Front flange of a 33 kg servo motor: it bolts the motor to its machine and carries the front bearing, shaft seal and brake. 3,000 a year. Datum: mounting face z = 0, z rearward.

- Machine: pilot 130 j6, 4 high; on the diagonals, four 14 mm holes on a 215 circle and four M10 threads, 12 deep, on 165.
- Housing: front face at z = 18, recess 171.97 wide and 8 deep, M8 threads at x ±57.5, y ±77.5.
- Seal 52 x 7 from z = 2, pressed in from the front.
- Floating bearing 72 x 19 from z = 14, with a 3 mm wave spring ahead of it. Its outer ring must not creep when hot.
- Brake: seats at z = 36, with a 71.9 spigot 2 long. Four M4 screws from the front on an 82 circle, on the x and y axes, each with a sealing washer 8 wide and 1 thick under its head; heads stay behind z = 0.
- Loads: 2.2 kN radial at the bearing, 64 N m.
- IP65; gearbox oil in front. Room: 210 square, nothing behind z = 40.

The shape joins a wide plate to a deep hub and is needed 3,000 times a year, so I die-cast it in A380 and machine only the working faces, with 0.5 mm of stock on them.

The plate is 190 mm square with its corners cut to a 243 mm circle. Solid, it would be too thick to cast soundly, so pockets 13 mm deep open from the face and cores take out the heavy places behind. The frame screws seat in corner pockets, 10 mm behind the face.

The hub stands back to z = 36 with a wall of just over 4 mm round the bearing, 2.75 mm at the brake's four screw holes, and eight ribs tie it to the spigot. A groove in the bearing's seat takes an O-ring that grips the floating outer ring. It leaves just over 3 mm of wall outside it, only 1.6 mm at the screw holes, and 16.8 mm of seat, which at 2.2 kN sees 2,200/(72 x 16.8) = 1.8 MPa.

The seal stops on a 47 mm shoulder. The spigot has a groove for a 2 mm O-ring, and pads behind the M10 holes keep them blind, so neither path lets coolant in. The brake screws' holes run right through from the oil side, and the sealing washers close them. These seat at z = 5.3, which leaves the 4 mm heads 0.3 mm behind the face.

The model, in CadQuery:

```python
"""Flange."""

import math
import cadquery as cq

FRAME = 190
HALF = FRAME / 2
STOCK = 0.5  # left on the castings' machined faces
TIE_X, TIE_Y = 57.5, 77.5
TIES = [(sx * TIE_X, sy * TIE_Y) for sx, sy in ((1, 1), (-1, 1), (-1, -1), (1, -1))]
TIE_HOLE = 9
SPIGOT_D, SPIGOT_L, SPIGOT_BORE = 172, 7, 163.4
FLANGE_SPIGOT_D = SPIGOT_D - 0.03
CORD_DEPTH = 1.55
CORD_WIDTH = 3
CORD_AT = 1.5
SMALL_CORD_DEPTH = 1.15
SMALL_CORD_WIDTH = 2.15
FLANGE_T, FLANGE_CORNERS = 18, 243
PILOT_D, PILOT_BORE, PILOT_H = 130, 120, 4
MOUNT_PCD, MOUNT_HOLE = 215, 14
THREAD_PCD, MOUNT_TAP = 165, dict(d=10, pitch=1.5, depth=12, drilled=14.5, sink=10.6)
ARC_IN, ARC_OUT, WEB, POCKET_DEPTH = 65.8, 84.7, 5.4, 13
WEDGE = [(43.5, 49.5), (51.5, 71)]  # flank of the web that carries an M10 thread
CORNER_POCKET = [(23.5, 88.5, 2.8), (65.8, 88.5, 3), (65.8, 69.2, 8), (52.5, 69.2, 7), (50, 74.8, 4)]
SCREW_SEAT, SCREW_SEAT_D = 10, 13
PAD_R, PAD_D = 72.5, 9  # ejector pads on the webs
MARK_R, MARK_D = 43.5, 7.5  # ejector marks round the seal
PLATEAU, PLATEAU_R, TROUGH = 5.3, 46.5, 8
HUB_PCD, HUB_HOLE = 82, 4.5
BLIND_PCD, BLIND_D, BLIND_DEPTH = 97, 4.5, 6
SEAL_D, SEAL_W, SEAL_AT = 52, 7, 2
SEAL_LIP_D = 47  # the shoulder that the seal stops on
FLANGE_FLOOR, HUB_D, HUB_END_AT = 17, 81, 36
SIDE_CORE_L, SIDE_CORE_R, SIDE_CORE_WALL, CORE_TIP = 58, 87.8, 2.5, 4.5
BACK_PINS = [(49.5, 49.5, 9), (66, 66, 6), (71, 88.5, 6), (88.5, 71, 6), (0, PAD_R, 5.5), (0, 64, 5.5)]  # x, y, diameter
FRONT_BEARING, FRONT_BEARING_AT = (30, 72, 19), 14  # 6306, floating
WAVE_H = 3
WAVE_AT = FRONT_BEARING_AT - WAVE_H
CREEP_AT = 27.5  # a greased O-ring in the floating seat keeps the outer ring from creeping and knocking when the flange is hot


def tan(degrees):
    return math.tan(math.radians(degrees))


def polar(r, degrees):
    return r * math.cos(math.radians(degrees)), r * math.sin(math.radians(degrees))


def circle_of(diameter, count, turn=0):
    return [polar(diameter / 2, turn + k * 360 / count) for k in range(count)]


def square_of(pitch):
    return [(sx * pitch / 2, sy * pitch / 2) for sx, sy in ((1, 1), (-1, 1), (-1, -1), (1, -1))]


def bend(before, corner, after):
    """Where a rounded corner begins, its middle, and where it ends."""
    tip = cq.Vector(*corner[:2])
    if len(corner) == 2 or not corner[2]:
        return [corner[:2]]
    a, b = (cq.Vector(*before[:2]) - tip).normalized(), (cq.Vector(*after[:2]) - tip).normalized()
    half, radius = a.getAngle(b) / 2, corner[2]
    reach = radius / math.tan(half)
    points = [tip + a * reach, tip + (a + b).normalized() * (radius * (1 / math.sin(half) - 1)), tip + b * reach]
    return [(p.x, p.y) for p in points]


def outline(corners, plane="XY"):
    """The closed wire through the corners, each rounded by its own radius."""
    if sum(a[0] * b[1] - b[0] * a[1] for a, b in zip(corners, corners[1:] + corners[:1])) < 0:
        corners = corners[::-1]
    bends = [bend(corners[k - 1], corner, corners[(k + 1) % len(corners)]) for k, corner in enumerate(corners)]
    shape = cq.Workplane(plane).moveTo(*bends[0][0])
    for k, this in enumerate(bends):
        if k:
            shape = shape.lineTo(*this[0])
        if len(this) == 3:
            shape = shape.threePointArc(this[1], this[2])
    return shape.close()


def turned(profile):
    """The profile's x is the radius, its y the height."""
    return outline(profile, "XZ").revolve(360, (0, 0, 0), (0, 1, 0))


def lozenge(length, width, radius):
    """The footprint of a rib or a boss."""
    return outline([(sx * length / 2, sy * width / 2, radius) for sx, sy in square_of(2)])


def cone(bottom, top, height):
    return cq.Workplane(obj=cq.Solid.makeCone(bottom, top, height))


def spread(shape, points, z=0):
    """Copies of a shape at the points."""
    copies = cq.Workplane("XY")
    for x, y in points:
        copies.add(shape.translate((x, y, z)))
    return copies


def around(shape, count=4, turn=0):
    """Copies of a shape turned about the z axis."""
    copies = cq.Workplane("XY")
    for k in range(count):
        copies.add(shape.rotate((0, 0, 0), (0, 0, 1), turn + k * 360 / count))
    return copies


def drilled(d, depth):
    """A blind hole down from z = 0, with the drill's point."""
    return turned([(0, 1), (d / 2, 1), (d / 2, -depth), (0, -depth - d / 2 / tan(59))])


def tapped(d, pitch, depth, drilled, sink):
    """A blind tapped hole down from z = 0."""
    r, core = d / 2, (d - pitch) / 2
    mouth = [(sink / 2, 0), (r, r - sink / 2)] if sink else [(r, 0)]
    return turned([(0, 0), *mouth, (r, -depth), (core, -depth), (core, -drilled), (0, -drilled - core / tan(59))])


def drafted(shape, root, tip, draft):
    """A sketch of the xy plane, drawn out from z = root to z = tip, and narrowing on its way."""
    body = shape.extrude(abs(tip - root), taper=draft)
    if tip < root:
        body = body.mirror("XY")
    return body.translate((0, 0, root))


def core_pin(d, depth):
    """It stands on z = 0."""
    return turned([(0, 0), (d / 2, 0), (d / 2 - depth * tan(9 / math.sqrt(depth)), depth, d / 8), (0, depth)])


def pocket(shape):
    """What a cast pocket takes from the flange's face."""
    return drafted(shape, -STOCK, POCKET_DEPTH, 3).faces(">Z").edges().fillet(1)


def facing_front(shape):
    return shape.rotate((0, 0, 0), (1, 0, 0), 180)


def spigot_profile(d, way):
    """Spigot and O-ring groove from the joint face at z = 0; way is 1 for a spigot that stands toward +z, -1 toward -z."""
    r = d / 2
    root = SPIGOT_D / 2 - CORD_DEPTH
    return [(x, way * z) for x, z in [(r, 0), (r, CORD_AT), (root, CORD_AT), (root, CORD_AT + CORD_WIDTH), (r, CORD_AT + CORD_WIDTH), (r, SPIGOT_L - 1),
        (r - 0.5, SPIGOT_L)]]


FLANGE_CAST = [
    (SEAL_LIP_D / 2 - STOCK, SEAL_AT + SEAL_W - STOCK), (SEAL_D / 2 - STOCK - 0.3, SEAL_AT + SEAL_W - STOCK), (SEAL_D / 2 - STOCK, SEAL_AT - 0.3),
    (30.5, SEAL_AT - 0.3, 1), (33, PLATEAU, 1.5), (PLATEAU_R, PLATEAU), (PILOT_BORE / 2 - 1, TROUGH, 1.5), (PILOT_BORE / 2, -PILOT_H - STOCK),
    (PILOT_D / 2 + 0.3, -PILOT_H - STOCK), (PILOT_D / 2 + STOCK, -STOCK), (88, -STOCK), (88, FLANGE_T + STOCK),
    (SPIGOT_D / 2 + STOCK + 0.2, FLANGE_T + STOCK), (SPIGOT_D / 2 + STOCK, FLANGE_T + SPIGOT_L + STOCK), (SPIGOT_BORE / 2 + 0.3, FLANGE_T + SPIGOT_L + STOCK),
    (SPIGOT_BORE / 2 - 0.2, FLANGE_FLOOR, 1.5), (63, FLANGE_FLOOR, 2), (60, TROUGH + 4, 2), (HUB_D / 2 + 0.5, PLATEAU + 4.2, 1.5),
    (HUB_D / 2 - 0.3, HUB_END_AT + STOCK),
    (FRONT_BEARING[1] / 2 - 0.3, HUB_END_AT + STOCK), (FRONT_BEARING[1] / 2 - 0.9, WAVE_AT + STOCK, 0.8), (SEAL_LIP_D / 2 - STOCK + 0.15, WAVE_AT + STOCK)]
FLANGE_FACE = [(PILOT_BORE / 2 - 1, -PILOT_H), (PILOT_D / 2 - 0.5, -PILOT_H), (PILOT_D / 2, -PILOT_H + 0.5), (PILOT_D / 2, 0), (FLANGE_CORNERS / 2 + 1, 0)]
SEAL_SEAT = [(SEAL_D / 2 + 0.4, SEAL_AT - 0.8), (SEAL_D / 2, SEAL_AT + 0.4), (SEAL_D / 2, SEAL_AT + SEAL_W), (SEAL_LIP_D / 2, SEAL_AT + SEAL_W),
    (SEAL_LIP_D / 2, WAVE_AT + 1)]
FRONT_SEAT = [(FRONT_BEARING[1] / 2 + 0.5, HUB_END_AT), (FRONT_BEARING[1] / 2, HUB_END_AT - 0.5), (FRONT_BEARING[1] / 2, WAVE_AT),
    (SEAL_LIP_D / 2 - 1, WAVE_AT)]
FLANGE_SPIGOT = [(r, FLANGE_T + z) for r, z in spigot_profile(FLANGE_SPIGOT_D, 1)]
CREEP_GROOVE_D = FRONT_BEARING[1] + 2 * SMALL_CORD_DEPTH


def flange_outline():
    shape = cq.Sketch().rect(FRAME, FRAME).circle(FLANGE_CORNERS / 2, mode="i").vertices().fillet(5)
    return cq.Workplane("XY").placeSketch(shape)


def arc_pocket_outline():
    (x0, y0), (x1, y1) = WEDGE
    wedge = [(WEB / 2, y0 - 5), (x0, y0 - 5), (x0, y0 - 1), (x1, y1), (x1, HALF), (WEB / 2, HALF), (WEB / 2, y0 - 5)]
    shape = cq.Sketch().circle(ARC_OUT).circle(ARC_IN, mode="s").polygon(wedge, mode="i").vertices().fillet(2.2)
    return cq.Workplane("XY").placeSketch(shape)


def eightfold(shape):
    """A shape of the flange's second octant on both sides of each diagonal."""
    return around(shape).add(around(shape.mirror("YZ")))


def flange_front_cores():
    """Pins that lead the holes round the seal."""
    cores = cq.Workplane("XY")
    for pcd, d, depth in ((HUB_PCD, HUB_HOLE, 12), (BLIND_PCD, BLIND_D, BLIND_DEPTH)):
        cores.add(spread(core_pin(d - 0.3, depth), circle_of(pcd, 4), PLATEAU - STOCK))
    return cores


def flange_back_cores():
    """They take the heavy places out from the back."""
    back = FLANGE_T + STOCK
    side = (
        cq.Sketch()
        .push([(0, HALF - SIDE_CORE_WALL - 15 / 2)])
        .rect(SIDE_CORE_L, 15)
        .reset()
        .circle(SIDE_CORE_R, mode="s")
        .vertices()
        .fillet(1.5)
    )
    cores = drafted(cq.Workplane("XY").placeSketch(side), back, CORE_TIP, 2.5)
    pins = cq.Workplane("XY")
    for x, y, d in BACK_PINS:
        pins.add(facing_front(core_pin(d, back - CORE_TIP)).translate((x, y, back)))
    pins.add(facing_front(core_pin(HUB_HOLE - 0.4, 11)).translate((0, HUB_PCD / 2, HUB_END_AT + STOCK)))
    return around(cores).add(around(pins))


def flange_casting():
    casting = (
        drafted(flange_outline(), FLANGE_T + STOCK, -STOCK, 1)
        .cut(cq.Workplane("XY").cylinder(3 * FLANGE_T, 87.5))
        .union(turned(FLANGE_CAST))
    )
    # Bosses for the brake's screws and the blind holes, and eight ribs from hub to spigot
    boss = cone(5.2, 4.4, HUB_END_AT + STOCK - PLATEAU - 2)
    rib = drafted(lozenge(45, 3.8, 0), TROUGH + 1, FLANGE_T + 4, 2).translate((61, 0, 0))
    blind_boss = drafted(lozenge(12, 8.4, 4), TROUGH + 0.5, FLANGE_T - 2, 2).translate((BLIND_PCD / 2 - 1.5, 0, 0))
    casting = (
        casting.union(spread(boss, circle_of(HUB_PCD + 0.8, 4), PLATEAU + 2))
        .union(around(rib, 8, 22.5))
        .union(around(blind_boss))
    )
    # Pads that close the M10 holes off from the inside
    pad = drafted(lozenge(7, 11, 2), FLANGE_FLOOR - 1, FLANGE_FLOOR + 2, 5).translate((THREAD_PCD / 2 - 3, 0, 0))
    casting = casting.union(around(pad, 4, 45))
    # Pockets in the face, a screw's seat in each corner pocket, ejector pads and ejector marks
    seat = cone(SCREW_SEAT_D / 2, SCREW_SEAT_D / 2 + 0.2, POCKET_DEPTH - SCREW_SEAT + 1)
    ejector_pad = cone(PAD_D / 2, PAD_D / 2 + 0.5, POCKET_DEPTH - 1)
    mark = cq.Workplane("XY").circle(MARK_D / 2).extrude(-1)
    casting = (
        casting.cut(eightfold(pocket(arc_pocket_outline())))
        .cut(eightfold(pocket(outline(CORNER_POCKET))))
        .union(spread(seat, TIES + [(y, x) for x, y in TIES], SCREW_SEAT))
        .union(spread(ejector_pad, circle_of(2 * PAD_R, 4), 2))
        .cut(spread(mark, circle_of(2 * MARK_R, 4, 45), PLATEAU + 0.2))
    )
    # Cored leads for the holes
    mount_lead = cone(MOUNT_HOLE / 2 - 0.3, MOUNT_HOLE / 2 - 1, FLANGE_T + 2 * STOCK)
    thread_lead = cone(3.9, 3.2, MOUNT_TAP["drilled"])
    tie_lead = cone(TIE_HOLE / 2 - 0.3, TIE_HOLE / 2 - 0.75, FLANGE_T + STOCK - SCREW_SEAT)
    return (
        casting.cut(spread(mount_lead, circle_of(MOUNT_PCD, 4, 45), -STOCK))
        .cut(spread(thread_lead, circle_of(THREAD_PCD, 4, 45), -STOCK))
        .cut(spread(tie_lead, TIES, SCREW_SEAT))
        .cut(flange_front_cores())
        .cut(flange_back_cores())
    )


def through(d, points, depth):
    return cq.Workplane("XY").pushPoints(points).circle(d / 2).extrude(depth, both=True)


rim = FLANGE_CORNERS / 2 + 1
flange = (
    flange_casting()
    .cut(turned([*FLANGE_FACE, (rim, -9), (FLANGE_FACE[0][0], -9)]))
    .cut(turned([(0, SEAL_SEAT[0][1]), *SEAL_SEAT, (0, SEAL_SEAT[-1][1])]))
    .cut(turned([(rim, FLANGE_T), *FLANGE_SPIGOT, (60, FLANGE_T + SPIGOT_L), (60, HUB_END_AT), *FRONT_SEAT, (0, WAVE_AT), (0, 50), (rim, 50)]))
    .cut(cq.Workplane("XY", origin=(0, 0, CREEP_AT)).circle(CREEP_GROOVE_D / 2).extrude(SMALL_CORD_WIDTH))
    .cut(through(MOUNT_HOLE, circle_of(MOUNT_PCD, 4, 45), FLANGE_T + 1))
    .cut(through(TIE_HOLE, TIES, FLANGE_T + 1))
    .cut(through(HUB_HOLE, circle_of(HUB_PCD, 4), HUB_END_AT + 1))
    .cut(spread(facing_front(tapped(**MOUNT_TAP)), circle_of(THREAD_PCD, 4, 45)))
    .cut(spread(facing_front(drilled(BLIND_D, BLIND_DEPTH)), circle_of(BLIND_PCD, 4), PLATEAU))
)

result = flange
```
